This piece ties the foot of the robot's screen post to the frame. Datum: the post's axis, x forward, y left.

Two 25 mm square steel rails run under it at y ±70, from behind as far as x = 24; it is fixed on top of them for good. The 6 mm deck lies flat on it, and the post's foot, 66 × 200, stands on the deck. The foot's M6 screws come down at x ±14, y ±86. A cable way of 26 × 76 passes through foot and deck on the axis. A cover support hangs below, held from above at x = 23, y ±10 by M4 screws.

A person may push the screen rearward with 300 N, 685 mm above the top face. Free room: 36 ahead, 60 behind, 130 to each side. Dry indoor use, 200 a year.

The push makes 300 × 685 = 205 N m. The foot tips about its rear edge, so the front screws, 47 mm away, take about 1.9 kN each. That is 93 MPa in an M6. Mild steel 8 mm thick gives them a thread as long as their diameter, with no nuts to reach under the deck, and it welds straight to the rails.

I make the plate as long as the foot, 66, and 220 wide, so that it backs the whole foot and passes the screws by 24 mm at each end. The cable way is repeated at 26 × 76 with R10 corners.

The cover support's two M4 holes are countersunk, because the deck must lie flat over their heads. They fit between the cable way and the front edge.

The outline is laser-cut. Threads and countersinks wait until after welding and are drilled through the deck's own template, so that heat can't pull them out of line.

CAD program (CadQuery, mm):

```python
"""Post bearer."""

import cadquery as cq

CLEAR = {3: 3.4, 4: 4.5, 5: 5.5, 6: 6.6}  # clearance holes
SINK = {4: 9, 5: 11.3, 6: 13.5}  # countersinks for ISO 10642
SPINE_SCREW_Y = 10
NOSE_SPINE_X = 349
POST_X = 326
FOOT_L = 66
FOOT_SCREWS = (28, 172)
DUCT_L, DUCT_W = 26, 76  # cable way through foot, deck and bearer
BEARER_T = 8
POST_BEARER = (FOOT_L, 220)
NOSE_SPINE_TOP = [(NOSE_SPINE_X, j * SPINE_SCREW_Y) for j in (1, -1)]

duct = (
    cq.Workplane("XY")
    .rect(DUCT_L, DUCT_W)
    .extrude(BEARER_T)
    .edges("|Z")
    .fillet(10)
)

bearer = (
    cq.Workplane("XY")
    .rect(*POST_BEARER)
    .extrude(BEARER_T)
    .edges("|Z")
    .fillet(8)
    .cut(duct)
    .faces(">Z")
    .workplane(origin=(0, 0, 0))
    .tag("top")
    .rarray(*FOOT_SCREWS, 2, 2)
    .hole(6)  # M6
    .workplaneFromTagged("top")
    .pushPoints([(x - POST_X, y) for x, y in NOSE_SPINE_TOP])
    .cskHole(CLEAR[4], SINK[4], 90)
)

result = bearer
```
